Two of this part together grip the root of one folding arm in a quadcopter and guide it between two frame plates 22 mm apart, so 8,000 are needed a year. Measured along the arm from its pivot, the 16 mm tube ends in a raw cut 8 mm behind, where three motor wires leave it and flex with each fold; an upright 4.94 mm bush passes through at 0, a 2.7 mm cross hole for an M2.5 screw and nut lies level at 19, and a clip that holds the open arm begins at 28.5. Rotor thrust of 12 N, 130 mm out and propped at 35, presses the root on the lower plate with 33 N, in dry weather up to 40 °C.

Eight thousand a year and a seat that must follow a round tube point to moulding. PA6-GF30 slides on the plates without grease and is stiff enough to clamp.

The sleeve is split upright along the tube, and one half turned over fits the other, so a single cavity serves. The halves stop 0.4 mm apart, so the screw draws them onto the tube. Each has a hexagonal pocket, 5.2 mm across flats, which takes the nut on one side and the screw's head on the other.

Height is 21.6 mm, which leaves 0.2 mm at each plate for turning. The sleeve runs from 9.5 mm behind the pivot to 26 mm ahead, 2.5 mm short of the clip. At the back a lip with a flared 13 mm bore covers the tube's cut end, so the wires bend over plastic and not over a sharp edge. The pivot's hole is 5.2 mm, so the tube and not the sleeve locates on the bush.

The model, in CadQuery:

```python
"""Root sleeve. Half of the sleeve round a tube's root; two of them bear on the plates."""

import math

import cadquery as cq

GAP = 22  # between the two frame plates
M25_CLEAR = 2.7
DRAFT = 1
TUBE_D = 16
PIVOT_D = 5
SLEEVE_FROM, SLEEVE_TO, SLEEVE_W, SLEEVE_H, SLEEVE_BEVEL = -9.5, 26, 23, GAP - 0.4, 6
SLEEVE_BOLT, SLEEVE_POCKET, SPLIT = 19, 2.5, 0.4
GUARD_BORE, GUARD_T, GUARD_FLARE = 13, 1.3, 0.6  # lip that keeps the leads off the tube's cut end


def sleeve_bore():
    """The tube's seat and, behind it, the flared way out for the leads."""
    lip = SLEEVE_FROM + GUARD_T
    return (
        cq.Workplane("XY")
        .polyline([
            (SLEEVE_FROM - 1, 0),
            (2 * SLEEVE_TO, 0),
            (2 * SLEEVE_TO, TUBE_D / 2),
            (lip, TUBE_D / 2),
            (lip - 0.1, GUARD_BORE / 2),
            (SLEEVE_FROM + GUARD_FLARE, GUARD_BORE / 2),
            (SLEEVE_FROM - 1, GUARD_BORE / 2 + GUARD_FLARE + 1),
        ])
        .close()
        .revolve(360, (0, 0), (1, 0))
    )


half = (
    cq.Workplane("ZX", origin=((SLEEVE_FROM + SLEEVE_TO) / 2, SPLIT / 2, 0))
    .rect(SLEEVE_H, SLEEVE_TO - SLEEVE_FROM)
    .extrude((SLEEVE_W - SPLIT) / 2, taper=DRAFT)
    .faces(">Y")
    .edges("|X")
    .chamfer(SLEEVE_BEVEL)
)
half = half.cut(sleeve_bore())

pivot = cq.Workplane("XY").circle(PIVOT_D / 2 + 0.1).extrude(SLEEVE_H, both=True)
half = half.cut(pivot)

# takes the screw's head or the nut
pocket = (
    cq.Workplane("XZ", origin=(SLEEVE_BOLT, SLEEVE_W / 2, 0))
    .polygon(6, 2 * 2.6 / math.cos(math.pi / 6))
    .extrude(SLEEVE_POCKET)
)
bolt = (
    cq.Workplane("XZ", origin=(SLEEVE_BOLT, 0, 0))
    .circle(M25_CLEAR / 2)
    .extrude(SLEEVE_W, both=True)
)

result = half.cut(pocket).cut(bolt)
```
